- Twelve alike, evenly spaced in a circle, form a trumpet that guides a crawler's tether upward. 48 a year.
- They stand on a flat aluminium foot plate, each over a 20 drain hole, and must leave at least 100 clear inside for the tether's end fitting.
- The tether must not bend tighter than 300 radius when it leans over a bar.
- The mouth is to be at least 850 across, and the bars no higher than 700 above the foot.
- A hoop of 35 tube, on the inside of the bars, ties them 517 above the foot, and a ring of 40 tube lies on them near the mouth.
- The tether pulls sideways with 2 kN in all. Shared out, that is 170 N across each bar and up to 1.7 kN along it.
- Hoisted from the sea; no water may stay inside.

Tube of 35 × 3 in 6061 is light high up on the vehicle and welds to the foot. Between foot and hoop each bar bends like a frame's leg: 170 N × 517 / 2 = 44 N m, or 20 MPa. The pull along it adds 6 MPa. It also bends the bar, which at the hoop, 45 degrees round its bend, stands 380 × (1 − cos 45°) = 111 outside its stem: up to 1.7 kN × 111 / 2 = 94 N m, or 42 MPa. That makes 68 MPa at most, against a yield of about 105 MPa in the weld zone, so the margin there is 1.5.

The shape is a 224 straight stem, one bend of 380 radius through 72 degrees, and a 138 straight tip on which the ring can lie. The bend's convex side faces the tether and gives it 380 + 17.5 = 397 mm wherever it lies on the bar itself. But the hoop stands 35 proud on that side. Once the tether leans more than about 21 degrees, it turns over the hoop's tube at 17.5 radius, and further out over the ring's at 20, where 300 is needed. The brief sets both tubes, so the tether's designer is asked for a bend restrictor that locks at 300 radius or more, at most 100 across and 1.1 m long from the end fitting. It passes the 120 between the stems and outreaches the bar's 224 + 478 + 138 = 840, so it also covers the turn over the ring. The mast must not be used without it. A single bend in one plane needs one setting of the rolls for all 48.

The stems stand on a 155 circle, which leaves 120 clear inside. The tips end 943 across, on their centrelines, and about 645 high. Both ends are left open, so the tube drains through the hole at its foot.

CAD program (CadQuery, mm):

```python
"""Mast bar."""

import math
import cadquery as cq

BAR_D = 35
MAST_WALL = 3
STEM_R = 77.5
STEM_H = 224
FLARE_R = 380
FLARE_ANGLE = 72
BAR_TIP = 138


def on_flare(angle, lift=0, along=0):
    """Radius and height of a point by a mast bar: so far round its bend, lifted toward the mast's inside, and on along its tangent."""
    a = math.radians(angle)
    return (STEM_R + FLARE_R - (FLARE_R + lift) * math.cos(a) + along * math.sin(a), STEM_H + (FLARE_R + lift) * math.sin(a) + along * math.cos(a))


path = (
    cq.Workplane("XZ")
    .moveTo(STEM_R, 0)
    .lineTo(*on_flare(0))
    .threePointArc(on_flare(FLARE_ANGLE / 2), on_flare(FLARE_ANGLE))
    .lineTo(*on_flare(FLARE_ANGLE, along=BAR_TIP))
)

result = (
    cq.Workplane("XY")
    .moveTo(STEM_R, 0)
    .circle(BAR_D / 2)
    .circle(BAR_D / 2 - MAST_WALL)
    .sweep(path)
)
```
